- Ties a strap adjuster to the belt of a walking aid, so that a shoulder strap can help carry the unit. One sits on the belt's side, one on the back pad.
- Datum: the axis of the adjuster's fixed bar, which is 3 mm thick and 32 mm long between its cheeks.
- On the back pad, the bar lies 9 mm above the pad's edge; the rest of the pad below is free for sewing.
- On the belt's side, the belt's edge slants, and runs 5 to 11 mm below the bar across the strap's width. A screw cup with a 13 mm flange goes into the same face of the belt; its centre lies 28 mm below the bar and 15 mm to the front of the bar's middle.
- The shoulder strap itself is 25 mm wide.
- Load: at worst the whole unit hangs on it, about 20 N, in any direction the strap takes.
- It lies against clothing, in sweat and rain.
- 6,000 a year.

The adjuster must tilt freely as the strap changes direction, and the piece lies against the wearer, so it should be soft. A loop of webbing does both and is sewn on with the rest of the belt.

It uses the shoulder strap's own 25 mm width, 1 mm thick, which fits between the adjuster's cheeks with 3.5 mm each side and needs no second roll of material. The piece is just a straight length, cut at about 37 mm.

From the bar, 21 mm runs down flat. On the back pad, 9 mm of that bridges the gap and 12 mm lies on the pad, a sewing area of 12 × 25 mm for 20 N. The other end turns round the bar and comes back 10 mm, to be sewn to the strip itself. That seam lies almost wholly above the pad's edge, so the thick part of the loop doesn't add to the stack on the pad.

On the belt's side, the screw cup limits the flat run. With 26 mm, the strip's lower front corner would cover almost 4 mm of the cup's flange, and the cup couldn't seat flat once the strip is sewn on. 21 mm clears the flange by 1 mm and leaves 12 mm to sew on the pad and 10 to 16 mm on the belt, each 25 mm wide, which is still ample for 20 N.

The model, in CadQuery:

```python
"""Strap anchor. The origin is in the middle of its sewn-down end, on the face that lies on the belt or pad.
x runs up to the adjuster's fixed bar, whose axis lies along y at x = 21, z = 2.5."""

import cadquery as cq

WEB_T = 1

SHOULDER_W_STRAP = 25
RING_WIRE = 3
ANCHOR_L = 21  # on the belt's side it ends 1 clear of the screw cup's flange
TAIL_L = 10

inner = RING_WIRE / 2
outer = inner + WEB_T

result = (
    cq.Workplane("XZ")
    .moveTo(0, 0)
    .lineTo(ANCHOR_L, 0)
    .threePointArc((ANCHOR_L + outer, outer), (ANCHOR_L, 2 * outer))
    .lineTo(ANCHOR_L - TAIL_L, 2 * outer)
    .lineTo(ANCHOR_L - TAIL_L, 2 * outer - WEB_T)
    .lineTo(ANCHOR_L, 2 * outer - WEB_T)
    .threePointArc((ANCHOR_L + inner, outer), (ANCHOR_L, WEB_T))
    .lineTo(0, WEB_T)
    .close()
    .extrude(SHOULDER_W_STRAP / 2, both=True)
)
```
